- Carries a motorcycle's clutch lever, cable end and mirror on the handlebar. 12,000 a year; rain, salt, bright chrome surroundings.
- Datum: bar axis = x, outboard positive; x = 0 at the switch housing; y forward; z = 0 at the lever's mid-plane.
- Bar 25.4 mm. The clamp half behind it ends at y = -0.3; its two 1/4-20 screws, at x = -15, z = ±18, reach y = 10.8.
- Housing: x 0 to 50, 28 mm from the axis.
- Lever: 17.8 mm thick, turning 28.8° on a 9.5 mm pin at (4.5, 39.3). The pin needs outer faces 26.4 mm apart. Hub radius 10, but 16 on its outboard side; above y = 50 the feet reach back to x = -13 and must stop there.
- Cable: along y = 65 from inboard; 8 mm ferrule, 2 mm wire, large eyelet already fitted.
- Mirror: 5/16 inch stud, parallel to the pin.
- Worst loads: cable 1,060 N, pin 1,100 N.

One body has to tie bar, pivot and cable seat together, with thin walls and many hollows. Pressure die cast A380 suits that, chromed to match.

The slot is 18 mm wide, which leaves the lever 0.2 mm. That makes each cheek 4.2 mm thick, and the pin presses it with 550 / (9.5 × 4.2) = 14 MPa. The slot's floor is stepped: x = -5.6 behind the hub, and x = -13 behind the feet, where it is their stop.

The half bore ends at y = 0.3, so a gap stays and the screws squeeze the bar. They engage 10.5 mm of thread. The lugs over the housing begin at y = 28.6, just clear of it.

The cable seat has a 2.5 mm slit to the front, because the eyelet cannot pass the wire's hole. The 9.1 mm mirror hole stands in the solid part behind the slot. Cores from the bar side thin the heavy places.

The model, in CadQuery:

```python
"""Perch."""

import math

import cadquery as cq

BAR_D = 25.4  # 1 inch handlebar
SPLIT = 0.3  # each half stops this short of the bar's axis, so that the screws squeeze the bar
FLANGE_R, FLANGE_T = 28.7, 3.4
RING_R, RING_W = 23.8, 27.5
RELIEFS = [(-8.2, -3.2, 50, 16), (-24.3, -20.8, 50, 14.8), (-22.5, -11.8, 13, 16.5)]
SCREW_X, SCREW_Z = -15, 18
BOSS = [(-18, 15.6, 8.8, 0.6), (-15.5, 21.5, 8.8, 0.6), (-13, 24.3, 8.8, 0.6), (-9, 25, 8.8, 0.6), (-4.5, 25.3, 8.8, 0.6),
        (0, 25.4, 8.8, 0.6), (4.5, 25.4, 8.8, 0.62), (9, 25.3, 8.8, 0.7), (13, 25.2, 8.8, 0.78), (16.5, 25.1, 8.8, 0.85),
        (19.7, 24.9, 8.8, 0.92), (22.5, 24.1, 8.6, 0.92), (24.3, 22, 8, 0.88), (25.2, 19, 7.1, 0.8), (25.7, 15.5, 5.8, 0.7), (26.1, 12.9, 4.2, 0.6)]
SCREW_D = 6.35
TAP_DRILL = 5.1
TAP_DEPTH = 13
DRILL_DEPTH = 16.5
DRAFT = 1.5
CHEEK_Z, SLOT_Z = 13.2, 9
CHEEK = [(-25.2, 15, 0), (22.7, 15, 0), (23.3, 37.5, 12), (5.8, 51.7, 6.7), (19.8, 58.9, 1),
         (20.3, 69.5, 25), (15.5, 81, 2), (-35, 73.2, 15), (-21.5, 29, 5), (-25.2, 24, 4)]  # x, y, corner radius
LUG_Y = 28.6
SWITCH_W = 50  # the motorcycle's switch housing
NOTCH, NOTCH_W = (12, 31.3), 6
PIVOT, PIVOT_D = (4.5, 39.3), 9.525  # 3/8 inch
MIRROR, MIRROR_D = (-14, 41.1), 9.1  # clearance hole for a 5/16 inch mirror stud
SLOT_FRONT, SLOT_R = 90, 4.85
HUB_FLOOR, CABLE_FLOOR = -5.6, -13
SLOT_STEPS = [(HUB_FLOOR, 27), (CABLE_FLOOR, 48)]  # x of a floor of the slot, and the y where it starts
PERCH_RELIEFS = [*RELIEFS, (-8.2, -3.2, 22, 23.5), (-19.8, -11.8, 22, 33.5)]  # deep cores
SLOT_CORE = (-24.5, 60, 20)  # x of the floor, y, width
CABLE_Y, CABLE_END, CABLE_BOSS_R = 65, -36, 7.5
FERRULE_D, FERRULE_DEPTH, WIRE_D, SLIT_W = 8.1, 8, 4.5, 2.5  # seat for a 5/16 inch cable ferrule
SCREWS = [(SCREW_X, z) for z in (SCREW_Z, -SCREW_Z)]


def outline(corners):
    """A closed outline through corners (x, y, radius), anticlockwise."""
    path = cq.Workplane("XY")
    for i, (x, y, radius) in enumerate(corners):
        corner = cq.Vector(x, y)
        back = (cq.Vector(*corners[i - 1][:2]) - corner).normalized()
        ahead = (cq.Vector(*corners[(i + 1) % len(corners)][:2]) - corner).normalized()
        half = back.getAngle(ahead) / 2
        start = corner + back * (radius / math.tan(half))
        path = path.lineTo(start.x, start.y) if i else path.moveTo(start.x, start.y)
        if radius:
            middle = corner + (back + ahead).normalized() * (radius / math.sin(half) - radius)
            end = corner + ahead * (radius / math.tan(half))
            path = path.threePointArc((middle.x, middle.y), (end.x, end.y))
    return path.close()


def boss_section(y, top, half, full):
    """A screw boss across y: a hump whose flanks flare out into the ring or the cheek."""
    foot = max(math.sqrt(max(RING_R**2 - y**2, 0)), CHEEK_Z) - 0.5
    flank = [(half, foot), (0.62 * half, foot + 0.4), (full * half, top), (0, top)]
    return (
        cq.Workplane("XZ", origin=(SCREW_X, y, 0))
        .bezier(flank)
        .bezier([(-x, z) for x, z in reversed(flank)])
        .close()
        .val()
    )


def half_ring():
    """The flanged half ring of the perch with its bosses, still solid inside."""
    profile = [(0, 0, 0), (0, FLANGE_R, 2.2), (-FLANGE_T + 0.2, FLANGE_R, 0.9), (-FLANGE_T - 0.2, RING_R, 1.5),
               (-RING_W + 1, RING_R, 3), (-RING_W - 1, 0, 0)]
    boss = cq.Workplane(obj=cq.Solid.makeLoft([boss_section(*row) for row in BOSS]))
    upper = cq.Workplane("XY", origin=(0, SPLIT, 0)).box(100, 50, 100, centered=(True, False, True))
    return (
        outline(profile)
        .revolve(360, (0, 0, 0), (1, 0, 0))
        .union(boss)
        .union(boss.mirror("XY"))
        .intersect(upper)
    )


def rod(radius):
    """A cylinder along the bar's axis."""
    return cq.Workplane("XY").cylinder(3 * RING_W, radius).rotate((0, 0, 0), (0, 1, 0), 90)


def relief(x0, x1, height, floor):
    """A cored hollow in a half of the bar seat; the lands between the hollows grip the bar."""
    return (
        cq.Workplane("ZX", origin=((x0 + x1) / 2, 0, 0))
        .rect(height, x1 - x0)
        .extrude(floor + 1, taper=2.5)
        .intersect(rod(floor))
        .edges("not <Y")
        .fillet(0.8)
    )


def slot_core():
    """A pocket behind the slot's floor, which thins the walls round the cable."""
    x, y, width = SLOT_CORE
    return (
        cq.Workplane("YZ", origin=(x, y, 0))
        .placeSketch(cq.Sketch().rect(width, 2 * SLOT_Z - 4.4).vertices().fillet(3.5))
        .extrude(CABLE_FLOOR + 1 - x, taper=-2.5)
        .faces("<X")
        .edges()
        .fillet(1)
    )


def cable_cone(radius, end_radius, length):
    """A cone along the cable, from the cable's end of the perch."""
    return cq.Workplane(
        obj=cq.Solid.makeCone(radius, end_radius, length, cq.Vector(CABLE_END, CABLE_Y, 0), cq.Vector(1, 0, 0))
    )


def cable_seat():
    """The ferrule's seat and the passage for the wire."""
    seat = cable_cone(FERRULE_D / 2 + 0.3, FERRULE_D / 2, FERRULE_DEPTH)
    return seat.union(cable_cone(WIRE_D / 2 + 0.5, WIRE_D / 2, SLOT_CORE[0] - CABLE_END))


def switch_corner():
    """The room that the switch housing takes between flange and lugs."""
    return (
        cq.Workplane("XY")
        .polyline([(0, -10), (SWITCH_W, -10), (SWITCH_W, LUG_Y + SWITCH_W * math.tan(math.radians(1))), (0, LUG_Y)])
        .close()
        .extrude(60, both=True)
    )


def perch_body():
    """The perch before slot, bar seat and holes."""
    notch = (
        cq.Workplane("XY", origin=(NOTCH[0], NOTCH[1] - 3, SLOT_Z - 2))
        .slot2D(6 + NOTCH_W, NOTCH_W, 90)
        .extrude(8, taper=-3)
    )
    cores = cq.Workplane("XY").add(slot_core()).add(cable_seat())
    for row in PERCH_RELIEFS:
        cores = cores.add(relief(*row))
    return (
        outline(CHEEK)
        .extrude(CHEEK_Z, taper=DRAFT)
        .faces(">Z")
        .edges()
        .fillet(0.6)
        .mirror("XY", union=True)
        .union(cable_cone(CABLE_BOSS_R, CABLE_BOSS_R + 1, 15))
        # the seam between the cable's boss and the cheek
        .edges(cq.selectors.BoxSelector((-31, 58, -9), (-22, 74, 9)))
        .fillet(1.5)
        .faces("<X")
        .edges()
        .fillet(1.2)
        .union(half_ring())
        .cut(switch_corner())
        .cut(notch)
        .cut(cores)
    )


perch = perch_body().cut(rod(BAR_D / 2))
for x, y in [(0, LUG_Y - 2 * SLOT_R), *SLOT_STEPS]:
    perch = perch.cut(
        cq.Workplane("YZ", origin=(x, (y + SLOT_FRONT) / 2, 0))
        .placeSketch(cq.Sketch().rect(SLOT_FRONT - y, 2 * SLOT_Z).vertices().fillet(SLOT_R))
        .extrude(50)
    )
perch = (
    perch.copyWorkplane(cq.Workplane("XY", origin=(0, 0, FLANGE_R)))
    .pushPoints([PIVOT])
    .hole(PIVOT_D)
    .pushPoints([MIRROR])
    .hole(MIRROR_D)
)
perch = perch.cut(
    cq.Workplane("XY", origin=(-50, CABLE_Y, 0)).box(50, 20, SLIT_W, centered=(False, False, True))
)
perch = (
    perch.copyWorkplane(cq.Workplane("XZ", origin=(0, SPLIT, 0)))
    .pushPoints(SCREWS)
    .hole(SCREW_D, TAP_DEPTH)
    .pushPoints(SCREWS)
    .hole(TAP_DRILL, DRILL_DEPTH)
)

result = perch
```
